Show through a small window in a relay's roof whether its contacts have changed over. Datum: the centre of the cradle's round floor; forward and up are positive.

- Cradle: a slot open at the top, 1.1 mm front to back and 1.2 mm across. Its sides end 0.7 mm above the datum.
- Drive: a notch in the moving carrier, 1.1 x 1.2 mm and 1.2 mm tall, open on its inboard side, centred 2.9 mm up. It moves 0.29 mm rearward when the relay operates, and sinks 0.2 mm.
- Window: 0.7 mm front to back and 2.6 mm across, centred 1.2 mm behind the datum and 0.15 mm inboard. It must look empty at rest and full when operated.
- Room: the clear roof is 15.9 mm up, the front wall 1.6 mm forward and the side wall 1.4 mm outboard.
- The magnet has little force to spare.
- 500,000 a year.

The carrier moves only 0.29 mm and the window is 0.7 mm wide, so the motion has to be magnified. A stiff rocker does it: driven 2.9 mm above its foot, it carries a head whose top is at 15.6 mm, and that moves about 1.5 mm. A bending strip would load the magnet; a rocker adds only friction.

Foot and knuckle are both 1.05 mm round, so they turn in their 1.1 mm slots without binding. Between the knuckle and 7 mm up it leans forward by 0.85 mm, which puts the head wholly in front of the window at rest, 0.45 mm clear. The head is 1.6 mm long and, operated, overlaps the window by about 0.4 mm at its front and rear edges. Play uses some of that: 0.025 mm each way at foot and knuckle shifts the head by 0.24 mm, which leaves it 0.21 mm clear at rest and about 0.15 mm of overlap when operated. At 1 mm round the shift would be 0.48 mm, and the head could show 0.03 mm at rest, or leave 0.09 mm of the window open when operated. The closer fit still needs a test. The roof, 0.25 mm above the head's path, keeps the flag in its cradle.

Sideways the cradle holds only 1.2 mm of the flag's height with 0.1 mm of play, so by itself it lets the head tip about 1.3 mm inboard, and a head no wider than the window would uncover half of it. The head is therefore 2.9 mm across, from 1.3 mm outboard of the datum to 1.6 mm inboard. That alone could still leave 1.15 mm of the window open, so the flag depends on a rib that is asked of the cover's designer: 0.8 mm thick, along the head's path from 2 mm behind the datum to 1.2 mm forward, 1 mm down from the roof, with its face 1.7 mm inboard. Between rib and side wall the head then has 0.1 mm of play each way, and it overlaps the window by 0.15 mm at each side. While the cover goes on, the head can still lean until its edge is 2.9 mm inboard. The rib would land on it there, and before the rib the test lever's tappet, which hangs in the cover and reaches to 2.2 mm inboard. So the cover must go on with the relay lying on the flag's side: the head then leans outboard, clear of both. Outboard, the carrier's notch lets the head lean until its edge is 1.85 mm out, and the step inside the cover's wall, 1.7 mm out, would land on it. A 0.4 mm bevel on the head's upper outboard edge lets the step push it inboard instead.

It is moulded in orange PA6 V0. Every feature but the bevel is a plain profile along the pivot, and the bevel draws the same way, so a two-plate mould without slides makes it.

CAD program (CadQuery, mm):

```python
"""Flag. A stiff rocker: its round foot, the origin, stands in the cradle, and the carrier's notch works its knuckle"""

import cadquery as cq

PLAY = 0.05  # of foot and knuckle in their 1.1 mm slots; more would shift the head into or off the window
MAGNET_X, CORE_Z = -10.5, 23.3
YOKE_L = 15
YOKE_H = 10
HINGE_X, HINGE_Z, STROKE = MAGNET_X + YOKE_L, CORE_Z + YOKE_H, 2.2
AT_REST = cq.Location((HINGE_X, 0, HINGE_Z), (0, 1, 0), -STROKE)
CARRIER_BOTTOM = -8.4
BLOCK_X = 5.3
LEDGE_T = 1.2
LEDGE_Z = CARRIER_BOTTOM + LEDGE_T
FLAG_Y, FLAG_Z, FLAG_T, FLAG_W, KNUCKLE_D, FLAG_KNEE, FLAG_LEAN = 7.3, 22.8, 0.7, 1.1, 1.05, 7, 1.2
FLAG_HEAD_Y = 7.15
FLAG_HEAD_W = 2.9  # overlaps the window at each side; runs between the cover's rib and side wall
FLAG_HEAD_L = 1.6
FLAG_HEAD_BEVEL = 0.4  # lets the step inside the cover's wall push a leaning head inboard
KNUCKLE = (AT_REST * cq.Location((BLOCK_X + (KNUCKLE_D + PLAY) / 2, FLAG_Y, LEDGE_Z - LEDGE_T / 2))).toTuple()[0]
RIM_Z = 6
WALL = 1
ROOF_H = 33.7

neck, knuckle = RIM_Z + ROOF_H - WALL - 0.3 - FLAG_T - FLAG_Z, KNUCKLE[2] - FLAG_Z
front = [(FLAG_T / 2, 0), (FLAG_T / 2, knuckle), (FLAG_LEAN, FLAG_KNEE), (FLAG_LEAN, neck)]
head = (
    cq.Workplane("XY")
    .box(FLAG_HEAD_L, FLAG_HEAD_W, FLAG_T, centered=(False, True, False))
    .faces(">Y")
    .edges(">Z")
    .chamfer(FLAG_HEAD_BEVEL)
    .translate((FLAG_LEAN - FLAG_HEAD_L, FLAG_HEAD_Y - FLAG_Y, neck))
)
flag = (
    cq.Workplane("XZ")
    .polyline(front + [(x - FLAG_T, z) for x, z in reversed(front)])
    .close()
    .extrude(FLAG_W / 2, both=True)
    .union(
        cq.Workplane("XZ")
        .pushPoints([(0, 0), (0, knuckle)])
        .circle(KNUCKLE_D / 2)
        .extrude(FLAG_W / 2, both=True)
    )
    .union(head)
)

result = flag
```
